Design the side skin of a wheeled outdoor robot, between its front and rear wheels. It shields the frame's side from spray and carries no load. Sizes count from the robot's centre (x out, y along) and the floor (z).

- Deck plate: edge at x = 162, top at z = 446, 6 thick.
- End shells, also of black ASA and screwed to the frame at y = ±226, adjoin at y = ±165. Their side lies at x = 181, with a bevel from z = 435 up to x = 164 at the deck.
- Four posts with M5 threads end at x = 173, at y = ±45, z = 245 and 412. Screw heads must not stand out.
- A suspension plate's face lies at x = 120.
- Suspension links turn about y = ±77, z = 197; their eyes, 26 in diameter, lie between x = 130 and 142.
- Dampers, 34 in diameter, run from y = ±150, z = 325 down to y = ±128, z = 142, centred on x = 160.
- Tyres of 254 diameter, centred at y = ±225, z = 127, rise by 24.
- Black finish; sun and rain; 120 a year, one shape for both sides; little money for tools.

At 120 a year, a vacuum-forming tool pays and an injection mould doesn't. ASA stands sun and rain. A 4 mm sheet leaves walls of about 3 mm, and 3° of draft lets the shell off its raised tool.

The skin is symmetrical fore and aft, so turning it round gives the other side. Its face lies at x = 181 and its rim ends at x = 121, 1 mm off the suspension plate. Above z = 345 it runs the full length to the end shells, less 1.5 mm at each end. Below that it narrows from about ±130 to ±95 at the sill, which clears dampers and rising tyres. The sill, at z = 212, stays 2 mm above the links' eyes. Dampers, arms and links thus lie outside the skin, open to the wheels' spray.

The skin needs room to grow in the sun. Black ASA grows by about 0.095 mm per metre and kelvin: 50 K warmer, each end moves out by 0.8 mm and the end shell comes 0.3 mm to meet it. A gap of 0.3 mm would jam, so the ends are trimmed to y = ±163.5, for gaps of 1.5 mm, of which 0.4 mm is left in the heat. The screw holes, 95 mm from the middle of the four, shift by 0.45 mm. Holes of 5.5 mm would have only 0.25 mm of play; these are 6.5 mm wide and have 0.75 mm. The skin is screwed on with equal gaps at its ends.

Each screw sits in a dimple 5 mm deep, 14 mm wide at its floor, so an M5 button head stays below the surface. The dimples also bring the skin in to the posts. After forming, the top edge is milled back to x = 162.3 to meet the deck.

The model, in CadQuery:

```python
"""Flank."""

import math
import cadquery as cq

BRACKET_T = 12
TUB_X = 108
DECK_Z = 446
DECK_T = 6
DECK_X = 162
SEAM = 0.3
FLANK_GAP, FLANK_PLAY = 1.5, 1  # room for the skin to grow in the sun: at each end, and across its screw holes
BOX_Y = 165
SHELL_WALL, SHELL_R, DRAFT, TRIM_ROOM = 3, 4, 3, 8  # the tools' radius and draft, and how far they run on past the trimmed edge
BODY_X = 181
EDGE_X = 164
EDGE_DROP = 11
ARCH_Z = 345
SILL_Z = 212
ARCH_FOOT = 95
ARCH_HEAD = 130
FLANK_POST_L = 65
DIMPLE_D = (14, 28)
FLANK_SCREWS = [(y, z) for y in (-45, 45) for z in (245, 412)]
CLEAR = {2: 2.4, 3: 3.4, 4: 4.5, 5: 5.5, 6: 6.6, 8: 9}

BRACKET_FACE = TUB_X + BRACKET_T
CORE_DEPTH = SHELL_R + SHELL_WALL


def drafted(depth):
    return depth * math.tan(math.radians(DRAFT))


FLANK_RIM, DIMPLE_X = BRACKET_FACE + 1, TUB_X + FLANK_POST_L
BACK_X = FLANK_RIM - 2 * TRIM_ROOM


def flank_upper(wall):
    """The skin above the wheel arches."""
    return (
        cq.Workplane("XZ")
        .polyline([
            (BACK_X, ARCH_Z - drafted(BODY_X - BACK_X)),
            (BODY_X, ARCH_Z),
            (BODY_X, DECK_Z - EDGE_DROP),
            (EDGE_X - 3 * (BODY_X - EDGE_X), DECK_Z + 3 * EDGE_DROP),  # the sloped edge runs on above the deck
        ])
        .close()
        .offset2D(-CORE_DEPTH)
        .offset2D(SHELL_R + wall)
        .extrude(BOX_Y, both=True)
    )


def flank_side(wall):
    """The side between the wheel arches."""
    deep = BODY_X - FLANK_RIM
    top = ARCH_Z + 4 * CORE_DEPTH

    # three corners of the arch's facet
    a = cq.Vector(BODY_X, ARCH_FOOT, SILL_Z)
    b = cq.Vector(BODY_X, ARCH_HEAD, ARCH_Z)
    c = cq.Vector(FLANK_RIM, ARCH_HEAD + drafted(deep), ARCH_Z - drafted(deep))
    normal = (c - a).cross(b - a).normalized()
    arch = (
        cq.Workplane(cq.Plane(origin=a - normal * CORE_DEPTH, normal=normal))
        .rect(4 * BOX_Y, 4 * BOX_Y)
        .extrude(2 * BOX_Y)
    )

    core = (
        cq.Workplane("XZ")
        .polyline([
            (BACK_X, SILL_Z - drafted(FLANK_RIM - BACK_X)),
            (BODY_X, SILL_Z + drafted(deep)),
            (BODY_X, top),
            (BACK_X, top),
        ])
        .close()
        .offset2D(-CORE_DEPTH)
        .extrude(BOX_Y, both=True)
        .cut(arch)
        .cut(arch.mirror("XZ"))
        .solids()
    )
    return core.union(core.shell(SHELL_R + wall))


def flank_body(wall):
    """The tool's face with no wall, and the skin with it. The screws' heads lie in dimples."""
    floor, mouth, deep = DIMPLE_D[0] / 2, DIMPLE_D[1] / 2, BODY_X - SHELL_WALL - DIMPLE_X
    wider = (SHELL_WALL - wall) * math.tan(math.atan2(deep, mouth - floor) / 2)
    dimple = cq.Solid.makeCone(floor + wider, mouth + wider, deep)
    dimples = (
        cq.Workplane("YZ", origin=(DIMPLE_X + wall, 0, 0))
        .pushPoints(FLANK_SCREWS)
        .eachpoint(lambda loc: dimple.moved(loc), useLocalCoordinates=True)
    )
    return flank_upper(wall).union(flank_side(wall)).cut(dimples)


def make_flank():
    trim = (
        cq.Workplane("XY")
        .box(BODY_X + 1 - FLANK_RIM, 2 * (BOX_Y - FLANK_GAP), DECK_Z, centered=(False, True, False))
        .translate((FLANK_RIM, 0, 0))
    )
    deck = (
        cq.Workplane("XY")
        .box(DECK_X + SEAM, 2 * BOX_Y, 2 * DECK_T + 1, centered=(False, True, False))
        .translate((0, 0, DECK_Z - 2 * DECK_T))
    )
    holes = (
        cq.Workplane("YZ", origin=(DIMPLE_X, 0, 0))
        .pushPoints(FLANK_SCREWS)
        .circle((CLEAR[5] + FLANK_PLAY) / 2)
        .extrude(SHELL_WALL)
    )
    return flank_body(SHELL_WALL).cut(flank_body(0)).intersect(trim).cut(deck).cut(holes)


result = make_flank()
```
